Between a carriage's acetal end cap and a soft, oil-filled lubricator block we need a part that closes the cap's face and gives the block a firm back. Heights are from the rail's underside, widths from the middle.

The cap's face runs from 11.5 to 40.5 mm high; it is 44 mm wide up to 30 mm and 38 mm above. Ball-retaining wires lie in slots in it, from 10.5 mm out to the sides, at heights of 14.75 and 20.05 mm, and must be kept in. Two M3 screws pass through at ±15 mm, 26 mm high. Steel sleeves, 5 mm outside and 3.4 mm inside, stand round them on the far side and carry the screws' force. A 15 mm screw shaft turns at 25 mm height. The rail's channel is 46 mm wide, with its floor at 11 mm and ground races in its walls up to 23 mm.

Oil and dust. 6,000 a year.

Each sleeve stands on only 10.6 mm², which would sink into acetal over time. A steel plate spreads that force, and 0.8 mm is enough to do it and still adds little length.

The outline follows the cap, with one main change. Inside the rail it is 42 mm wide, 1 mm less on each side, so the hard edge stays 2 mm from the channel's walls and can't score the races. It still covers the wires from their hooks out to 21 mm. The 16.4 mm bore clears the screw shaft by 0.7 mm, and the two 3.4 mm holes fit the M3 screws.

Stainless 304 needs no coating on its cut edges. At 6,000 a year a compound die pays: it pierces the holes and blanks the outline in one stroke, so they stay true to each other. The corners have 0.5 mm radii, which spare the die, and tumbling takes off the burr.

The model, in CadQuery:

```python
"""Protector plate. Backs the lubricator and closes the end cap."""

import cadquery as cq

CLEARANCE_D = {2.5: 2.9, 3: 3.4, 4: 4.5, 5: 5.5}
EDGE = 0.5
AXIS_Z = 25
SLIDER_W = 44
SLIDER_Z0 = 11.5
SLIDER_CHAMFER = 0.5
PLATE_T = 0.8
STACK_TOP_Z, STACK_TOP_W, STACK_STEP_Z, STACK_CHAMFER = 40.5, 38, 30, 1.2
STACK_BORE_D = 16.4
STACK_SCREW_Y = 15
STACK_SCREW_Z = 26
STACK_M = 3
PLATE_WAIST_Z, PLATE_INSET, SHEET_R = 26, 1, 0.5
SIDES = (1, -1)
STACK_SCREWS = [(s * STACK_SCREW_Y, STACK_SCREW_Z) for s in SIDES]


def symmetric(half):
    """A whole outline from its right half, listed from the bottom up."""
    return [*half, *((-y, z) for y, z in reversed(half))]


def stack_corners(waist=0, heel=SLIDER_CHAMFER):
    """The outline that cap, plate, lubricator and seal share; waist narrows it inside the rail, and heel cuts its lower corners."""
    flank, neck = SLIDER_W / 2, STACK_TOP_W / 2
    step_in = [(flank - waist, PLATE_WAIST_Z - waist), (flank, PLATE_WAIST_Z)] if waist else []
    return symmetric([
        (flank - waist - heel, SLIDER_Z0), (flank - waist, SLIDER_Z0 + heel), *step_in,
        (flank, STACK_STEP_Z - STACK_CHAMFER), (flank - STACK_CHAMFER, STACK_STEP_Z), (neck + EDGE, STACK_STEP_Z), (neck, STACK_STEP_Z + EDGE),
        (neck, STACK_TOP_Z - STACK_CHAMFER), (neck - STACK_CHAMFER, STACK_TOP_Z)])


plate = (
    cq.Workplane("YZ")
    .polyline(stack_corners(PLATE_INSET, STACK_CHAMFER)).close()
    .extrude(PLATE_T)
    .edges("|X").fillet(SHEET_R)
    .copyWorkplane(cq.Workplane("YZ"))
    .pushPoints([(0, AXIS_Z)]).circle(STACK_BORE_D / 2)
    .pushPoints(STACK_SCREWS).circle(CLEARANCE_D[STACK_M] / 2)
    .cutThruAll()
)

result = plate
```
